- Holds the foot of a guard rail's rear leg at the corner of a lifting platform.
- Datum: the deck's top face, on the leg's axis.
- The leg is a pipe, 26.9 outside; its galvanised bore may be anything from 21.8 to 22.7. It ends 1 above the deck.
- A 6 mm pin locks the leg 25 above the deck, along the platform's length.
- The deck is 2.28 thick with a 22.5 hole.
- Below it, a channel's web and the tail plate stand at right angles, each 11.1 from the axis, and support the part.
- 64.9 below the datum a 4.76 keeper plate is held up against the part's end by an M8 × 16 screw.
- Load: 110 N outward on the rail, 784 above the deck.
- 400 a year.

The leg acts as a lever on this piece: 110 × 784 = 86 N m at the deck. A solid bar fits the small bore and is strong enough. I turn it from S355, 132.5 long, in two diameters.

The lower part is 22.2, so it touches both web and tail plate for welding and still passes the deck's hole. The upper part is 21.3 for 66, which enters the narrowest galvanised bore with 0.5 to spare. A chamfer at the top leads the leg on.

At the plug's foot the stress is about 90 MPa. The 6 mm pin hole runs along the platform, so it lies on the neutral axis when the rail is pushed outward and takes away almost no strength.

The lower end is tapped M8, 16 deep. The screw reaches 11.2 into it through the keeper. Thread and cross hole are cut after welding, so that they line up with the finished platform.

The part in CadQuery (millimetres):

```python
"""Spigot. Its lower end lies on z = 0, 64.9 below the deck's top face, and z points up."""

import cadquery as cq

UCP204 = dict(height=33.3, long=127, wide=38, bolts=95, foot=14, top=65, body=22, bore=20, ring=31, short=12.7, rim=28.2)
TOP_Z = 548
TREAD_T = 2.28
PIVOT_Z = TOP_Z + UCP204["height"]
STAGE = 65.2
HEAD_Z = PIVOT_Z + 2 * STAGE
HEAD_TUBE_H = 63.5
SIDE_H = 66
SIDE_T = 3.42
DECK_Z = HEAD_Z + HEAD_TUBE_H / 2
SIDE_Z = DECK_Z - SIDE_H / 2  # the middle of the channel's height
DECK_TOP = DECK_Z + TREAD_T
KEEPER_TAP_L = 16
SPIGOT_D, SPIGOT_L, SPIGOT_Z, LEG_PIN_Z = 22.225, 132.5, SIDE_Z - SIDE_H / 2 + SIDE_T, DECK_TOP + 25
SPIGOT_PLUG_D, SPIGOT_PLUG_L = 21.3, 66  # goes into galvanised pipe at its narrowest, 21.8


def turned(*profile):
    """A solid of revolution about z from (radius, z) corners."""
    return cq.Workplane("XZ").polyline(profile).close().revolve(360, (0, 0, 0), (0, 1, 0))


def make_spigot():
    r, plug, step = SPIGOT_D / 2, SPIGOT_PLUG_D / 2, SPIGOT_L - SPIGOT_PLUG_L
    body = turned((0, KEEPER_TAP_L + 6), (3.4, KEEPER_TAP_L + 4), (3.4, KEEPER_TAP_L), (4, KEEPER_TAP_L), (4, 0), (r - 0.5, 0), (r, 0.5),
                  (r, step - 1), (plug, step), (plug, SPIGOT_L - 1), (plug - 1, SPIGOT_L), (0, SPIGOT_L))  # M8 for the keeper
    pin = cq.Workplane("YZ", origin=(0, 0, LEG_PIN_Z - SPIGOT_Z)).circle(3).extrude(SPIGOT_D, both=True)
    return body.cut(pin)  # on the neutral axis when the rail is pushed outward


result = make_spigot()
```
